One end of a cement mixer's tilting yoke turns in a plain greased sleeve, and a handwheel beyond the sleeve tilts it. This part is the journal that joins the three. Distances run outward from the drum's axis, along the tilt axis.

- Yoke: a channel 42.9 mm wide inside, open toward the drum. Its 3 mm web has its outer face at 413 mm and ends 11 mm below the tilt axis, in an open round notch of 21.2 mm radius that cradles the journal; its sides rise 5 mm above the axis from 382 to 406 mm.
- Sleeve: bore 43 mm, from 433 to 473 mm.
- Handwheel hub: bore 43 mm, from 474 to 527 mm, held by an M8 bolt across it at 503 mm.
- Load: 1,700 N at the sleeve, and 90 Nm of torque from the wheel, without rattle.
- A push-in plug closes the outer end.
- Rain and cement dust. Quantity: 3,000 a year.

DN 32 pipe is 42.4 mm outside, so it turns in a 43 mm bore as it comes, with 0.6 mm of play and no machining. I use a 3.6 mm wall.

The bending is mild. Even if the sleeve bears only at its far end, 1,700 N × 60 mm = 102 Nm, over 3,930 mm³, is 26 MPa. The bolt decides more: 90 Nm across 42.4 mm puts 2,120 N on each wall, or 74 MPa on 3.6 × 8 mm. The pipe is S355, which is more than these stresses need.

It is 144 mm long, from 383 to 527 mm. At the height of the axis the inner 23 mm lies between the channel's sides, so it can be welded along their top edges as well as at the web's notch. The outer end is flush with the hub. The cross hole is 8.2 mm, closer than the usual 9 mm for M8, to keep the wheel from rattling. Sawing and one drilling finish it before welding and coating.

CAD program (OpenSCAD, mm):

```openscad
// Tilt trunnion. z runs outward along the tilt axis from the inner end, which is 383 mm from the drum's axis.

$fn = 96;

PIPE = 42.4;
PIPE_WALL = 3.6;
POST = 50.8;
TRUNNION_IN = 383;
TILT_TRUNNION_OUT = 527;
HUB_BOLT_X = 503;
HUB_BOLT_HOLE = 8.2;
eps = 0.01;

module tube(outside, bore, length) {
    difference() {
        cylinder(d = outside, h = length);
        translate([0, 0, -eps])
            cylinder(d = bore, h = length + 2 * eps);
    }
}

// Through holes along y, at places in x and z.
module cross_holes(d, places) {
    for (p = places)
        translate([p[0], 0, p[1]])
            rotate([90, 0, 0])
                cylinder(d = d, h = 2 * POST, center = true);
}

module trunnion() {
    difference() {
        tube(PIPE, PIPE - 2 * PIPE_WALL, TILT_TRUNNION_OUT - TRUNNION_IN);
        cross_holes(HUB_BOLT_HOLE, [[0, HUB_BOLT_X - TRUNNION_IN]]);
    }
}

trunnion();
```
